Upper half of a power strip's case for dry rooms, 300,000 a year. Origin: floor, middle of the cord end; mm. The tray below, 50 by 252, meets it at z 7; its floor is at z 1.8, with screw towers at (-12.7, 31) and (16.5, 32.5), tops at z 16, and at (±16.5, 135) and (±16.5, 228), tops at z 13; each top has a socket 1 deep for a boss. Six NEMA 5-15 plugs enter from above, blades at y 86 and every 28.5 on, ground pins 20.6 long. Contact strips 0.76 thick lie at x ±6.35, z 4.5, and at x 0, z 1.8; hold them down and the poles apart. A snap-in breaker for a 28 by 12.4 cut-out sits at (6, 7, 10.4), guarded from feet. The cord's anchor (top groove 2 wide) centres on (-17, 13.6, 8) and pulls with 156 N. The circuit board, 38 by 33.5 and 1.6 thick, centres on (3, 55) with its underside at z 4; hold it down, and by the 1.8 wide notches in its sides at y 66. Circuit parts reach z 24.4 before y 57. A foot presses with 1,100 N.

The shell must locate everything inside and pass a foot's load to the ground. It is injection moulded in flame-retardant ABS, with 2.2 mm walls and a 2.5 mm deck.

- The deck lies at z 24, so a 20.6 mm pin stops 0.8 mm above the ground strip. A block at the cord end rises to z 29 over the circuit parts.
- Walls between the poles reach down to z 2.0. Under a foot they land on the tray's floor after 0.2 mm.
- Cross ribs stop 0.2 mm above the strips and hold them when a plug is pulled.
- The breaker's panel is 2 mm thick and set back 7 mm under a hood. Its opening and the cord's exit run to the seam, so the mould needs no side core for them.
- A rib drops into the anchor's groove.
- Six bosses, 5.8 mm across, have 2.3 mm pilots for 2.9 mm thread-forming screws.
- Most ribs are 1.6 mm at the root with 0.5° of draft, so that they fill and release.

The model, in CadQuery:

```python
"""Top shell."""

from math import asin, atan2, cos, hypot, radians, sin, tan
import cadquery as cq

WIDTH, LENGTH = 50, 252
SEAM, DECK, TOP = 7, 24, 29
BLOCK, STEP = 62.5, 1  # length of the raised block, and of its slope down to the deck
BROW, BROW_DROP = 9, 1.2  # the block's top falls toward the mouth
HOOD, ROOF, ROOF_R = 7, 26, 2  # the recess: depth, height at its mouth, upper corners
WALL, DECK_WALL, FLOOR = 2.2, 2.5, 1.8
CORNER = 4
EDGE = 1.3
DRAFT, RIB_DRAFT, MOUTH_DRAFT = 1.5, 0.5, 3
PANEL, RIB = 2, 1.6  # ribs at their roots: thinner ones would not fill to their tips
LIP = 1
TONGUE_H = 1
PLAY = 0.3
GAP = 0.1
INSIDE, MID_WALL = WIDTH / 2 - WALL, (WIDTH - WALL) / 2
PANEL_BACK, REBATE_H = HOOD + PANEL, TONGUE_H + 2 * GAP
UNDER_DECK, UNDER_TOP = DECK - DECK_WALL, TOP - WALL
OUTLETS, PITCH, FIRST_OUTLET = 6, 28.5, 86
BLADE_X, GROUND_Y = 12.7 / 2, 11.9
SLOT_W, LINE_SLOT, NEUTRAL_SLOT, GROUND_HOLE, LEAD_IN = 2.2, 7, 8.7, 5.3, 0.5
OUTLET_YS = [FIRST_OUTLET + i * PITCH for i in range(OUTLETS)]
ROW = (OUTLETS - 1) * PITCH
ROW_Y = FIRST_OUTLET + ROW / 2
SHEET = 0.76
WAIST_R = 2
BLADE_CLIP = (2.9, 0.55, 12.9, 3.1, 11)  # each leaf presses a blade of 1.4 with 21 N and one of 1.65 with 27 N
PIN_CLIP = (4.1, 3.4, 15.8, 2, 8.6)  # each leaf presses a pin of 4.75 with 12 N
FLANGE = 4
EAR_W, EAR_Y = 4.8, ROW / 2 + 10.1  # solder ears, from the middle of the row
BAR_END = EAR_Y + EAR_W / 2 + 0.6
GROUND_END = ROW / 2 + GROUND_Y + PIN_CLIP[4] / 2 + 0.6
POWER_Z = 4.5  # the power bars lie just under the longest blade
POCKET, POCKET_W = BLADE_CLIP[4] / 2 + PLAY, 6.8  # round a blade clip: it keeps the clip's mouth under its slot
WIDE_X, HEEL_X = 4.5, 7.5  # inner face of the walls beside a pin clip; end of the ribs on a power bar's base
SPINE_Z = 16
FENCE = (-18, -16.5)
BAFFLE_Y, CORE_SLOT = 25.1, 3  # a baffle keeps the cores from the tower; slots grip them
SCREWS = [(-12.7, 31, SPINE_Z), (16.5, 32.5, SPINE_Z), *[(x, y, 13) for y in (135, 228) for x in (-16.5, 16.5)]]
PILOT = 2.3
BOSS = 5.8
SOCKET = 1
BREAKER_X, BREAKER_Z = 6, 10.4
CUT_L = 28
CUT_W = 12.4
CORD_D, CORD_X, CORD_Z, CORD_HOLE, CORD_EASE = 9.3, -17, 8, 9.8, 0.6
COLLAR_L = 9
COLLAR_Y, NECK = PANEL_BACK + GAP + COLLAR_L / 2, CORD_D / 2 + 1
CHEEK_X = CORD_X + NECK + PLAY  # the spine beside the collar
BOARD_W = 38
BOARD_T = 1.6
BOARD_X = 3
BOARD_Z = 4
HOLD_YS = (39.1, 66)
KEY = 1.7
LEDGE = 3.7
STACK_Y = 48.4


def ribs(root, tip, spans):
    """Drafted ribs from height root to height tip, each over (x0, x1, y0, y1)."""
    walls = cq.Workplane("XY")
    for x0, x1, y0, y1 in spans:
        walls.add(
            cq.Workplane("XY", origin=((x0 + x1) / 2, (y0 + y1) / 2, root))
            .rect(abs(x1 - x0), abs(y1 - y0))
            .extrude(tip - root, taper=RIB_DRAFT)
        )
    return walls.combine()


def both_sides(spans):
    return [(side * x0, side * x1, y0, y1) for x0, x1, y0, y1 in spans for side in (-1, 1)]


def about(middle, width):
    return middle - width / 2, middle + width / 2


def plan(inset, start):
    """The housing's outline at the seam, less an inset, from y = start to the far end."""
    side, end, radius = WIDTH / 2 - inset, LENGTH - inset, CORNER - inset
    return (
        cq.Workplane("XY", origin=(0, 0, SEAM))
        .moveTo(-side, start)
        .lineTo(side, start)
        .lineTo(side, end - radius)
        .tangentArcPoint((side - radius, end), relative=False)
        .lineTo(radius - side, end)
        .tangentArcPoint((-side, end - radius), relative=False)
        .close()
    )


def top_form(inset, profile):
    """The plan, drafted upward and cut to a side profile of (y, z, corner radius)."""
    side = (
        cq.Workplane("YZ", origin=(-WIDTH, 0, 0))
        .polyline([(y, z) for y, z, _ in profile])
        .close()
        .extrude(2 * WIDTH)
    )
    for y, z, radius in profile:
        if radius:
            side = side.edges(cq.selectors.NearestToPointSelector((0, y, z))).fillet(radius)
    return plan(inset, -HOOD).extrude(TOP, taper=DRAFT).intersect(side)


def top_outside():
    lip = TOP - BROW_DROP
    outside = top_form(0, [(0, SEAM, 0), (LENGTH + 1, SEAM, 0), (LENGTH + 1, DECK, 0), (BLOCK + STEP, DECK, 1), (BLOCK, TOP, 2),
                           (BROW, TOP, 40), ((lip - SEAM) * tan(radians(MOUTH_DRAFT)), lip, 1.6)])
    return outside.edges(cq.selectors.NearestToPointSelector((0, LENGTH, DECK))).fillet(EDGE)  # runs on all round the top


def top_hollows():
    """The room, the recess under the hood, and the rebate for the tongue."""
    step, slope = BLOCK - WALL, (TOP - SEAM) * tan(radians(RIB_DRAFT))
    room = top_form(WALL, [(PANEL_BACK, SEAM, 0), (LENGTH, SEAM, 0), (LENGTH, UNDER_DECK, 0), (step + STEP, UNDER_DECK, 2),
                           (step, UNDER_TOP, 1), (PANEL_BACK + slope, UNDER_TOP, 0)])
    room = room.edges(cq.selectors.NearestToPointSelector((0, LENGTH, DECK))).fillet(0.6)
    room = room.union(plan(LIP, PANEL_BACK + 1).extrude(REBATE_H))
    recess = top_form(WALL, [(0, SEAM, 0), (HOOD, SEAM, 0), (HOOD - slope, UNDER_TOP, 0), (0, ROOF - GAP, 0)])
    recess = recess.edges(
        cq.selectors.NearestToPointSelector((-INSIDE, HOOD / 2, TOP))
        + cq.selectors.NearestToPointSelector((INSIDE, HOOD / 2, TOP))
    ).fillet(ROOF_R)
    return [room, recess]


def arch(sketch, x, y, radius, way):
    """A round hole, made square on the side that way (1 or -1) points to."""
    return (
        sketch.moveTo(x - radius, y)
        .threePointArc((x, y - way * radius), (x + radius, y))
        .lineTo(x + radius, y + way * radius)
        .lineTo(x - radius, y + way * radius)
        .close()
    )


def outlet_face(z, margin):
    """The slots and the ground hole of one outlet at height z, widened by a margin."""
    slots = (
        cq.Workplane("XY", origin=(0, 0, z))
        .moveTo(-BLADE_X, 0)
        .rect(SLOT_W + 2 * margin, LINE_SLOT + 2 * margin)
        .moveTo(BLADE_X, 0)
        .rect(SLOT_W + 2 * margin, NEUTRAL_SLOT + 2 * margin)
    )
    return arch(slots, 0, GROUND_Y, GROUND_HOLE / 2 + margin, 1)


def outlet_holes():
    outlet = outlet_face(UNDER_DECK, 0).extrude(DECK_WALL)
    outlet = outlet.union(outlet_face(DECK, LEAD_IN).extrude(-LEAD_IN, taper=45))
    return [outlet.translate((0, y, 0)) for y in OUTLET_YS]


def panel_openings():
    """The breaker's cut-out and the cord's exit, open toward the seam."""
    breaker = ribs(SEAM, BREAKER_Z + (CUT_W + PLAY) / 2, [(*about(BREAKER_X, CUT_L + 2 * GAP), HOOD - 1, PANEL_BACK + 1)])
    hole = arch(cq.Workplane("XZ", origin=(0, HOOD - 1, 0)), CORD_X, CORD_Z, CORD_HOLE / 2, -1).extrude(-PANEL - 2)
    # no sharp edge where the cord bends
    ease = arch(
        cq.Workplane("XZ", origin=(0, HOOD - 2 * GAP, 0)), CORD_X, CORD_Z, CORD_HOLE / 2 + CORD_EASE, -1
    ).extrude(-CORD_EASE, taper=45)
    return breaker.union(hole).union(ease)


def contact_channels():
    """A pocket for each clip, walls between the poles, and cross ribs that stiffen the deck and hold the bars down on base and flange."""
    near, far = ROW_Y - BAR_END, ROW_Y + GROUND_END + PLAY
    inner, outer = about(BLADE_X, POCKET_W)
    pockets = [about(y, 2 * (POCKET + RIB)) for y in OUTLET_YS]
    crossings = [(y + way * POCKET, y + way * (POCKET + RIB)) for y in OUTLET_YS for way in (-1, 1)]
    between = zip([near] + [y + POCKET for y in OUTLET_YS], [y - POCKET for y in OUTLET_YS] + [far + RIB])
    barrier = both_sides([(inner, WIDE_X + RIB, *ys) for ys in crossings] + [(WIDE_X, WIDE_X + RIB, *ys) for ys in between])
    flange_top = POWER_Z + leaf_point(BLADE_CLIP, FLANGE)[1] + SHEET / 2 * sin(leaf(BLADE_CLIP))
    return (
        ribs(UNDER_DECK, FLOOR + 2 * GAP, barrier + [(-WIDE_X - RIB, WIDE_X + RIB, far, far + RIB)])  # under a tread they land on the floor
        .union(ribs(UNDER_DECK, FLOOR + SHEET + 2 * GAP, both_sides([(inner - RIB, inner, *ys) for ys in pockets])
                    + [(-WIDE_X, WIDE_X, *ys) for ys in crossings]))
        .union(ribs(UNDER_DECK, POWER_Z + SHEET + 2 * GAP, both_sides([(WIDE_X, HEEL_X, *ys) for ys in crossings])))
        .union(ribs(UNDER_DECK, flange_top + 2 * GAP, both_sides([(WIDE_X, outer + RIB, *ys) for ys in crossings])))
        .union(ribs(UNDER_DECK, POWER_Z, both_sides([(outer, outer + RIB, *ys) for ys in pockets])))
    )


def top_fittings():
    """What holds the strain relief and the board, a room for the varistors, and a channel for the cord's cores."""
    roof, deck, rim, board_top = UNDER_TOP + GAP, UNDER_DECK + GAP, SEAM + REBATE_H, BOARD_Z + BOARD_T + PLAY
    baffle, front, rear = [about(y, RIB) for y in (BAFFLE_Y, *HOLD_YS)]
    left, right = about(BOARD_X, BOARD_W)
    clear, grip = INSIDE - 0.4, (-MID_WALL, FENCE[0] - CORE_SLOT)  # clear of the bottom shell's wall
    return (
        ribs(roof, CORD_Z + NECK + PLAY, [(-MID_WALL, CHEEK_X - PLAY, *about(COLLAR_Y, RIB))])  # yoke in the collar's groove
        .union(ribs(roof, SPINE_Z + GAP, [(-MID_WALL, CHEEK_X + RIB, *about(COLLAR_Y, RIB)),
                                          (CHEEK_X, CHEEK_X + RIB, HOOD + 1, COLLAR_Y + RIB / 2),
                                          (*FENCE, baffle[0], BLOCK), (FENCE[0], 0, *front)]))
        .union(ribs(deck, SPINE_Z + GAP, [(*FENCE, BLOCK - PLAY, rear[1])]))
        .union(ribs(roof, rim, [(0, MID_WALL, *front), (*grip, *baffle), (*grip, *about(STACK_Y, RIB))]))
        .union(ribs(deck, rim, [(right - LEDGE, MID_WALL, *rear), (*grip, *rear)]))
        .union(ribs(roof, board_top, [(FENCE[0], CHEEK_X - PLAY, *baffle), (FENCE[1] + PLAY, clear, *front)]))
        .union(ribs(deck, board_top, [(FENCE[0], left + LEDGE, *rear), (right - LEDGE, clear, *rear)]))
        .union(ribs(deck, BOARD_Z + 2 * GAP, [(FENCE[0], left + KEY, *rear), (right - KEY, clear, *rear)]))  # keys in the board's notches
    )


def screw_bosses():
    bosses = cq.Workplane("XY")
    for x, y, top in SCREWS:
        root = UNDER_TOP if y < BLOCK else UNDER_DECK
        wall = MID_WALL if x > 0 else FENCE[0] if y < BLOCK else -MID_WALL  # what it is tied to
        boss = cq.Workplane("XY", origin=(x, y, root)).circle(BOSS / 2).extrude(top - SOCKET - root, taper=RIB_DRAFT)
        pilot = (
            cq.Workplane("XY", origin=(x, y, top - SOCKET))
            .circle(PILOT / 2)
            .extrude(root + GAP - top + SOCKET, taper=RIB_DRAFT)
        )
        bosses = bosses.union(boss.union(ribs(root + GAP, top + 1, [(x, wall, *about(y, RIB))])).cut(pilot))
    return bosses


def leaf(clip):
    """A leaf's lean in radians."""
    half, waist, height = clip[:3]
    radius, across = WAIST_R + SHEET / 2, half - waist / 2 - SHEET - WAIST_R
    return atan2(across, height) + asin(radius / hypot(across, height))


def leaf_point(clip, along):
    """(x, z) on the mid-line of a clip's right leaf, so far up from its foot."""
    lean = leaf(clip)
    return clip[0] - along * sin(lean), SHEET / 2 + along * cos(lean)


shell = top_outside()
for hollow in [*top_hollows(), panel_openings(), *outlet_holes()]:
    shell = shell.cut(hollow)
for fitting in [contact_channels(), top_fittings(), screw_bosses()]:
    shell = shell.union(fitting)

result = shell
```
